All pull on our optical cable, 90 N at worst, must end in the plug's shells and never reach the glass. This part does that, together with a ring crimped over the cable's aramid yarn.

Datum: front face of the shells' cross wall, y 0, on the cable axis, rearward positive, in millimetres. The wall is 3 thick at the seam and each face leans out 1.5° away from it. It has a 5.3 round hole, split at the seam. The bays before and behind are 9.6 wide and 6.7 high. A conductive ring, 3.5 bore and 1.2 cord, must seal in the hole.

A fibre ribbon 2 × 0.7 passes through, is locked by resin at the rear, and leaves the front in a slight bow. The cable is 3 in diameter and must not twist. From y 7.5 a boot with a 4.3 bore covers the crimp. Yearly need: 100,000.

This is a turned part in all but one respect: it must not rotate. So I start from 6 mm square brass bar, C360 for easy cutting, and leave the front flange square. Its corners meet the bay after about 7° of turn. The rear flange is round, 5.9 mm.

The flanges stand 3.26 mm apart. That gives 0.13 mm of play at each face at the seam and still 0.05 mm at the rims, where the leaning wall is thicker. A 1.6 mm groove in the 5.2 mm barrel holds the ring, which the hole squeezes by 0.3 mm.

The yarn is crimped on a spigot 3.4 mm across and 4 mm long, with two shallow grip grooves. The thinnest section is there: 3.1 mm over a 2.4 mm bore is 3.0 mm², so 90 N gives 30 MPa. The bore flares to 3.1 mm at the front and is chamfered, so no edge cuts the ribbon. Nickel plating finishes it.

The part in FreeCAD (millimetres):

```python
"""Cable anchor. Two flanges straddle the bulkhead; the front one is square, so that the shells keep it from turning. The yarn is crimped on the spigot."""

import FreeCAD as App
import Part
from FreeCAD import Vector

BULKHEAD_YS = (73, 76)
SADDLE_L = BULKHEAD_YS[1] - BULKHEAD_YS[0]
SQUARE, FLANGE_D, FLANGE_T, BARREL_D, SPIGOT_D, SPIGOT_L = 6, 5.9, 1, 5.2, 3.4, 4
ANCHOR_BORE = 2.4
BORE_CHAMFER = 0.4
FLARE_D, FLARE_L = 3.1, 3.5  # the bore widens toward the fibres' bow
END_PLAY = 0.13  # at the seam; the bulkhead's draft leaves 0.05 at the flanges' rims
SPIGOT_Y = SADDLE_L + END_PLAY + FLANGE_T
RING_BORE = 3.5
RING_GROOVE = 1.6
GRIP_YS, GRIP_W, GRIP_DEEP = (SPIGOT_Y + 1.3, SPIGOT_Y + 2.7), 0.7, 0.15

AXIS = Vector(0, 1, 0)


def about(middle, size):
    return middle - size / 2, middle + size / 2


def turned(points):
    """A half section (radius, y), revolved about the cable's axis."""
    outline = Part.makePolygon([Vector(r, y, 0) for r, y in points + points[:1]])
    return Part.Face(outline).revolve(Vector(0, 0, 0), AXIS, 360)


front, rear, end = -END_PLAY, SADDLE_L + END_PLAY, SPIGOT_Y + SPIGOT_L
bore, flange, barrel, spigot = ANCHOR_BORE / 2, FLANGE_D / 2, BARREL_D / 2, SPIGOT_D / 2
face_y = front - FLANGE_T

anchor = Part.makeBox(SQUARE, FLANGE_T, SQUARE, Vector(-SQUARE / 2, face_y, -SQUARE / 2))
anchor = anchor.fuse(turned([(0, front), (barrel, front), (barrel, rear), (flange, rear), (flange, SPIGOT_Y), (spigot, SPIGOT_Y),
                             (spigot, end - 0.2), (spigot - 0.2, end), (0, end)]))
for y, width, root in ((SADDLE_L / 2, RING_GROOVE, RING_BORE / 2), *((y, GRIP_W, spigot - GRIP_DEEP) for y in GRIP_YS)):
    y0, y1 = about(y, width)
    anchor = anchor.cut(turned([(root, y0), (flange, y0), (flange, y1), (root, y1)]))
anchor = anchor.cut(Part.makeCylinder(bore, end - face_y, Vector(0, face_y, 0), AXIS))
anchor = anchor.cut(Part.makeCone(FLARE_D / 2, bore, FLARE_L, Vector(0, face_y, 0), AXIS))

mouth = [e for e in anchor.Edges if isinstance(e.Curve, Part.Circle) and abs(e.Curve.Center.y - face_y) < 1e-6]
anchor = anchor.makeChamfer(BORE_CHAMFER, mouth)

result = anchor
Part.show(result)
```
